- Back and two long sides of an overhead 600 V fused switch's enclosure; indoors, dry, IP20. 1,500 a year, from a shop without a press for panel-sized dies.
- Outside 460 long, 432 wide, 188.5 mm deep. Datum: x from the handle end, y from the middle, z from the back's outside.
- End walls, 2 mm thick, close both ends. Their M5 screws at y/z ±202/127, ±202/30 and ±174/13 carry the unit's weight of 264 N, and 350 N more while the stabs are driven into the busway: 614 N in all.
- Through the back (x/y): stab nose 38 x 120 at 385/-20; moving 4 mm plates at x 23.8 (y 57 to 130) and x 431.2 (y -131 to -105).
- On the back: M6 at 61/-40, 61/15, 61/70, and at x 365 and 405, y 110 and -127; 5 mm rivets at 356 and 414/-105, 369 and 401/65; earth M8 305/-135, M5 305/-106 and -74, 3 mm pin 334/-135.
- Side y = 216 (x/z): 19 mm sleeve 385/126; 5 mm rivets 366/161, 350/161, 360.2/94.8, 344.5/97.6.

The twelve wall screws share 614 N, but not evenly: the stabs push at x = 385, so the six screws at the far end take 350 x 385/460 = 293 N of that push and about half the weight. That is 425 N, or 71 N each, so thin sheet will do. I use 1.5 mm DC01, laser-cut and bent, because there is no press for a panel this size. Powder coat suits a dry room; the earth points stay bare.

Back and sides are one U, which leaves no long seams to join. At each end, back and sides turn inward in 22 mm flanges. These give the wall screws a face to pull on, with 6.4 mm seats for clinched M5 nuts, since 1.5 mm is too thin to tap. The flanges stand 2 mm inside the ends, so the walls finish flush at 460 mm. Slits 1 mm wide at 45 degrees keep neighbouring flanges from colliding in the corners. Inside radii are 1.5 mm, one thickness.

The window is 39 x 121 mm, at least 0.5 mm clear of the stab nose all round. The two slots are 7 mm wide and leave the moving plates 1.5 mm on each face. The drive sleeve passes through a 20 mm hole.

The part in build123d (millimetres):

```python
"""Box."""

from math import atan2, degrees, dist
from build123d import *

def heading(a, b):
    return degrees(atan2(b[1] - a[1], b[0] - a[0]))


SHEET = 1.5
WALL = 2
PLATE = 4
PLAY = 0.3
M5_HOLE = 5.5
M6_HOLE = 6.6
M8_HOLE = 9
M5_CLINCH = 6.4
SIDES = (-1, 1)
LENGTH, WIDTH, DEPTH = 460, 432, 190
HALF, TOP = WIDTH / 2, DEPTH - SHEET
FLANGE = 22
WALL_SCREWS = [(s * y, z) for s in SIDES for y, z in ((202, 127), (202, 30), (174, 13))]
DUCT_Y = -20
SHIELD_Y = 70
SHIELD_WIDTHS = (76, 50)
SHIELD_RIVET = (9, 15)  # from the side edge and from the upright of the shield that it holds
SHIELD_RIVETS = [(e * (width / 2 - SHIELD_RIVET[0]), DUCT_Y + s * (SHIELD_Y + SHIELD_RIVET[1])) for s, width in zip(SIDES, SHIELD_WIDTHS) for e in SIDES]
LEVER_X = 21.8
FRAME_X = 37
FRAME_BOLTS = [(FRAME_X + 24, y) for y in (-40, 15, 70)]
JAW_SCREW = 16
LUG_PIN = 3
LUG_PIN_X = 29
EARTH_STAB, EARTH_LUG = (305, DUCT_Y - SHIELD_Y), (305, -135)  # the middle between the earth contact's two M5 holes, and the earth lug's M8 hole
STAB_X = 385
NOSE = (38, 120)
CARRIAGE_Y = DUCT_Y + 11.5
CHEEK_HALF = 102
CHEEK_BOLTS = [(s * 20, CHEEK_HALF + 16.5) for s in SIDES]
ASSIST_Z = 126
SLEEVE = 19
ASSIST_SWING = 190
INDICATOR_HALF, INDICATOR_R = 10, 35
ASSIST_STOPS = [Pos(-INDICATOR_HALF, INDICATOR_R) * Rot(Z=180), Rot(Z=-ASSIST_SWING) * Pos(INDICATOR_HALF, INDICATOR_R)]
STOP_RIVETS = [(9, 0), (25, 0)]
EAR_X = 44
DUCT_CATCH_X = STAB_X + EAR_X + PLAY / 2
CUT = Mode.SUBTRACT


def section(points, thickness, radius=None):
    """Bent sheet along its middle line; the inside radius is one thickness unless given."""
    with BuildSketch() as shape:
        with BuildLine():
            FilletPolyline(*points, radius=(radius or thickness) + thickness / 2)
        trace(line_width=thickness)
    add(shape.sketch)


def discs(diameter, *centres, mode=Mode.ADD):
    with Locations(*centres or [(0, 0)]):
        Circle(diameter / 2, mode=mode)


def arm(a, b, width, mode=Mode.ADD):
    with Locations(((a[0] + b[0]) / 2, (a[1] + b[1]) / 2)):
        SlotCenterToCenter(dist(a, b), width, rotation=heading(a, b), mode=mode)


m, bend = SHEET / 2, 2 * SHEET
near, far = WALL + m, LENGTH - WALL - m
with BuildPart() as box:
    with BuildSketch(Plane.YZ.offset(LENGTH / 2)):
        section([(m - HALF, TOP), (m - HALF, m), (HALF - m, m), (HALF - m, TOP)], SHEET)
    extrude(amount=LENGTH / 2 - WALL - bend, both=True)
    with BuildSketch(Plane.XZ):
        section([(near, FLANGE), (near, m), (far, m), (far, FLANGE)], SHEET)
    extrude(amount=HALF - bend - 2, both=True)
    with BuildSketch(Plane.XY.offset(bend + 2)):
        for s in SIDES:
            edge, side = s * (HALF - FLANGE), s * (HALF - m)
            section([(near, edge), (near, side), (far, side), (far, edge)], SHEET)
    extrude(amount=TOP - bend - 2)
    with BuildSketch(Plane.YZ):  # mitres and seats for the nuts in the end flanges
        for s in SIDES:
            with Locations((s * (HALF - 16), 16)):
                Rectangle(34, 1, rotation=-s * 45)
        discs(M5_CLINCH, *WALL_SCREWS)
    extrude(amount=LENGTH, mode=CUT)
    with BuildSketch():  # stab window, duct interlock slots and fixings
        with Locations((STAB_X, DUCT_Y)):
            RectangleRounded(NOSE[0] + 1, NOSE[1] + 1, 3)
        arm((LEVER_X + PLATE / 2, 58), (LEVER_X + PLATE / 2, 130), 7)
        arm((DUCT_CATCH_X + PLATE / 2, -131), (DUCT_CATCH_X + PLATE / 2, -103), 7)
        discs(M6_HOLE, *FRAME_BOLTS, *[(STAB_X + x, CARRIAGE_Y + s * y) for s in SIDES for x, y in CHEEK_BOLTS])
        discs(5.2, *[(STAB_X + x, y) for x, y in SHIELD_RIVETS])
        discs(M8_HOLE, EARTH_LUG)
        discs(M5_HOLE, *[(EARTH_STAB[0], EARTH_STAB[1] + s * JAW_SCREW) for s in SIDES])
        discs(LUG_PIN + PLAY, (EARTH_LUG[0] + LUG_PIN_X, EARTH_LUG[1]))
    extrude(amount=SHEET, mode=CUT)
    with BuildSketch(Plane.XZ.offset(-HALF)):  # assist drive
        discs(SLEEVE + 1, (STAB_X, ASSIST_Z))
        with Locations((STAB_X, ASSIST_Z)), Locations(*ASSIST_STOPS):
            discs(5.2, *STOP_RIVETS)
    extrude(amount=SHEET, mode=CUT)

result = box.part
```
